When an air slide returns home, its end plate would strike the aluminium body. A soft buffer on the plate has to meet the body first.
- Gap between plate and body when home: 2 mm.
- Hole in the plate: 4 mm diameter and 4 mm long, then 6 mm diameter for another 4 mm to the tool face, which must stay clear.
- The body is flat opposite the hole, but two 14.6 mm bore mouths lie 11 mm to either side, with centres 3 mm below the hole's axis.
- Load: 119 N of steady pull. If the rear stop is missing, also an impact of 0.055 J.
- It must go in by hand from the body's side and stay in.
- -10 to 60 °C, some grease.
- 3,000 a year.

The 2 mm gap is the head's thickness. The bore mouths leave a flat circle of 8.2 mm about the hole's axis, so a 9 mm head, broken to 8.4 mm at its face, lands almost wholly on solid metal. A 4 mm dimple leaves a ring of 43 mm², which carries 119 N at 2.8 MPa. The impact without the rear stop is to be tested.

Polyurethane (TPU) is soft enough to cushion and tough enough to snap in, so the pad needs no screw or glue. The stem is 4.2 mm under the head for a tight fit. A 4.6 mm barb is squeezed through the 4 mm hole and springs out in the wider part with 0.2 mm to spare. It ends 2.3 mm below the tool face.

The pad is moulded, and two jaws open to free the barb.

The model, in FreeCAD:

```python
"""End pad. Origin: under the head. The barb springs out in the plate's counterbore."""

import FreeCAD as App
import Part
from FreeCAD import Vector

HOME_GAP = 2  # end plate to body, retracted
EDGE = 0.3  # broken edges and hole mouths
PLATE_T = 8
PAD_D = 9
DIMPLE_D = 4
DIMPLE_DEPTH = 0.8
PAD_SEAT_DEPTH = 4
STEM_D, STEM_GRIP = 4, 0.2  # hole for the pad's stem, and the oversize of a polyurethane stem
BARB, BARB_L, BARB_PLAY = 0.3, 1.5, 0.2


def half_section(*points):
    """The section of a round piece, as (diameter, z)."""
    corners = [Vector(d / 2, 0, z) for d, z in points]
    return Part.Face(Part.makePolygon(corners + corners[:1]))


neck, floor = PAD_SEAT_DEPTH - PLATE_T - BARB_PLAY, HOME_GAP - DIMPLE_DEPTH
section = half_section((0, floor), (DIMPLE_D - 2 * EDGE, floor), (DIMPLE_D, HOME_GAP), (PAD_D - 2 * EDGE, HOME_GAP), (PAD_D, HOME_GAP - EDGE), (PAD_D, 0),
                       (STEM_D + STEM_GRIP, 0), (STEM_D, neck), (STEM_D + 2 * BARB, neck), (STEM_D - 2 * EDGE, neck - BARB_L), (0, neck - BARB_L))
pad = section.revolve(Vector(0, 0, 0), Vector(0, 0, 1), 360)

result = pad
Part.show(result)
```
